- Passes a lock nut's force to the inner rings of a ball screw's bearings.
- Datum: the upper inner ring's end face, on the screw's axis.
- Journal: 8 mm across.
- Inner ring: 12.5 mm outside, bore chamfer 0.3 mm. The bearing's fixed seal begins right at its edge.
- The surrounding plate rises 3 mm above the ring. The lock nut, 6.5 mm high and 14 mm across flats, must stand above it for a spanner.
- A coupling begins at 10.5 mm and must not touch the nut.
- Load: 660 N plus the bearings' preload.
- 300 a year, in clean-room air.

Its length has a window of 1 mm. Below 3 mm the nut sinks into the plate and the spanner cannot grip its full height; above 4 mm the nut meets the coupling. At 3.5 mm there is 0.5 mm to spare each way.

The outside is 12 mm, inside the ring's 12.5, so the spacer never rubs on the seal. The bore is 8.1 mm and slides over the journal. With 0.2 mm chamfers, about 48 mm² touches the ring: 660/48 is 14 MPa before preload.

It is turned and reamed on 303 stainless bar, then faced to length, since faces out of parallel would tilt the nut. Passivated stainless needs no coating on these faces.

The part in FreeCAD (millimetres):

```python
"""Bearing spacer."""

import FreeCAD as App
import Part
from FreeCAD import Vector

SPACER_D, SPACER_BORE, SPACER_L, SPACER_CHAMFER = 12, 8.1, 3.5, 0.2

spacer = Part.makeCylinder(SPACER_D / 2, SPACER_L)
spacer = spacer.cut(Part.makeCylinder(SPACER_BORE / 2, SPACER_L))
circles = [e for e in spacer.Edges if isinstance(e.Curve, Part.Circle)]
spacer = spacer.makeChamfer(SPACER_CHAMFER, circles)

result = spacer
Part.show(result)
```
